Upper bumper shell for the front half of a disc-shaped robot, which hits furniture with 3.6 kg at 0.3 m/s. The shell moves 4 mm rearwards and can rock 1.3° when struck at one side; it then turns about a guide post on the far side, 44 mm from the middle and 141 mm ahead of the axle.

Heights are from the floor, radii from the robot's axis, y rearwards from the axle. It stands on a lower strip, radius 170 to 172, top at 29. Four hollow towers on that strip, tops at 62, radius 164.5, 10° and 58° ahead of the axle on each side, bring 2.2 mm screws up from below. The fixed deck has a wall at radius 152 and, outside it, a ledge at height 70 out to radius 163, notched above the towers. From y 7 rearwards the deck is a plate out to radius 158.5, heights 72.6 to 75. The closed lid over the deck has the same radius, its edge from height 76.6 to 79. The fixed rear wall begins at y 8.

A bonded window, 120 × 33 with round ends, is centred in front at height 48.5. A wall sensor looks out to the right at y -7, height 45, through 14 × 7. Stay within radius 175 and height 82. Yearly need: 60,000.

A bump brings ½ × 3.6 × 0.3² = 0.16 J, so I choose ABS for its toughness, with a wall that grows from 2.1 mm at the seam to 3.2 mm at the shoulder.

Gaps follow from the 4 mm stroke. The inner lip stands 5.5 mm off the deck's wall and the ends stop 5.5 mm short of the rear wall, so 1.5 mm is left at both at full travel. The lid's edge is nearer: it is left 0.5 mm. The lip hangs 0.3 mm over the ledge and hides the gap.

Rocking asks for more at the lip's ends. At 160 mm from the middle, 204 mm across from the far post, the struck end goes back 204 × sin 1.3° = 4.6 mm. A lip that ended at y 2.5, like the outer wall, would have only 4.5 mm to the deck's rear plate and strike it by 0.1 mm. So both ends are cut back by 1 mm, to y 1.5, inside radius 163; that leaves 0.9 mm. What stands outside that radius swings 143.5 × sin 1.3° = 3.3 mm inward and still passes 1.4 mm outside the plate's corner, which at y 7 is 158.3 mm from the middle. The outer wall ends at y 2.5: it goes back 4.9 mm and keeps 0.6 mm to the rear wall.

From its crest at height 80 the rim slopes inward and down to that lip. Four bosses under it, 5.2 mm across, meet the towers and take the screws. The window's opening runs straight forward and the sensor's straight sideways, so each needs one plain slide in the mould.

The part in CadQuery (millimetres):

```python
"""Bumper."""

import math
import cadquery as cq

SIDES = (1, -1)  # left, right
SLIGHT = 0.6
PLAY = 0.3  # between mouldings that move on each other
SMALL_PILOT = 1.75
SMALL_BOSS = 5.2
BODY_R = 172.5
RIM_Z = 80
SHOULDER_Z = 76.5
SEAM_Z = 29
SEAM_R, SEAM_INNER_R, SHOULDER_INNER_R = 172, 169.9, 169.3
RIM_LAND = (168.3, 170)
BUMPER_END_Y = 2.5
TOWER_Z = 62  # where the upper shells meet their screw towers
LEDGE_Z = 70
BUMPER_LIP_R = 157.5
LIP_END_Y, LIP_END_R = 1.5, 163  # inside this radius the ends are cut back, so that the rocking bumper clears the deck's rear plate
WINDOW_X, WINDOW_Z = 60, (32, 65)
BUMPER_TOWERS = [(s * 164.5 * math.cos(math.radians(a)), -164.5 * math.sin(math.radians(a))) for s in SIDES for a in (10, 58)]
WALL_SENSOR = (-152, -7, 45)


def tan(angle):
    return math.tan(math.radians(angle))


def peg(x, y, d, z0, z1, draft):
    """A round prism, d across at z0; it narrows on the way to z1 by the draft."""
    h = abs(z1 - z0)
    cone = cq.Solid.makeCone(d / 2, d / 2 - h * tan(draft), h, cq.Vector(x, y, z0), cq.Vector(0, 0, z1 - z0))
    return cq.Workplane(obj=cone)


def turned(points, start=0, arc=360):
    """A section in r and z, revolved about z."""
    return (
        cq.Workplane("XZ")
        .polyline(points)
        .close()
        .revolve(arc, (0, 0, 0), (0, 1, 0))
        .rotate((0, 0, 0), (0, 0, 1), start)
    )


def rim_section():
    return [(RIM_LAND[0] + 0.4, RIM_Z - 2.3), (SHOULDER_INNER_R, SHOULDER_Z - 0.4), (SEAM_INNER_R, SEAM_Z), (SEAM_R, SEAM_Z), (BODY_R, SHOULDER_Z), (RIM_LAND[1], RIM_Z), (RIM_LAND[0], RIM_Z)]


def end_cut(y, z):
    """All that lies behind y, with draft to both sides of z."""
    lean = -80 * tan(SLIGHT)
    return (
        cq.Workplane("YZ")
        .polyline([(y, z), (y + lean, z + 80), (200, z + 80), (200, z - 80), (y + lean, z - 80)])
        .close()
        .extrude(200, both=True)
    )


def window(more=0):
    return (
        cq.Workplane("XZ", origin=(0, -150, sum(WINDOW_Z) / 2))
        .slot2D(2 * (WINDOW_X + more), WINDOW_Z[1] - WINDOW_Z[0] + 2 * more)
        .extrude(30)
    )


def wall_sensor_slot(reach=BODY_R + 2):
    return (
        cq.Workplane("YZ", origin=(-reach, *WALL_SENSOR[1:]))
        .slot2D(14, 7)
        .extrude(reach - BODY_R + 5)
    )


lip = [(BUMPER_LIP_R, LEDGE_Z + 2.5), (BUMPER_LIP_R, LEDGE_Z + PLAY), (BUMPER_LIP_R + 1.1, LEDGE_Z + PLAY)]
bumper = (
    turned(rim_section() + lip, 175, 190)
    .cut(end_cut(BUMPER_END_Y, SHOULDER_Z))
    .cut(window(0.1))
    .cut(wall_sensor_slot())
    .cut(end_cut(LIP_END_Y, SHOULDER_Z).intersect(peg(0, 0, 2 * LIP_END_R, RIM_Z, LEDGE_Z, -SLIGHT)))
)

under_rim = turned([(BUMPER_LIP_R, TOWER_Z), (RIM_LAND[1], TOWER_Z), (RIM_LAND[1], RIM_Z - 0.7), (BUMPER_LIP_R, LEDGE_Z + 1)], 175, 190)
for x, y in BUMPER_TOWERS:
    bumper = bumper.union(peg(x, y, SMALL_BOSS, TOWER_Z, RIM_Z, -SLIGHT).intersect(under_rim))
for x, y in BUMPER_TOWERS:
    bumper = bumper.cut(peg(x, y, SMALL_PILOT + 0.1, TOWER_Z, TOWER_Z + 10, SLIGHT))

result = bumper
```
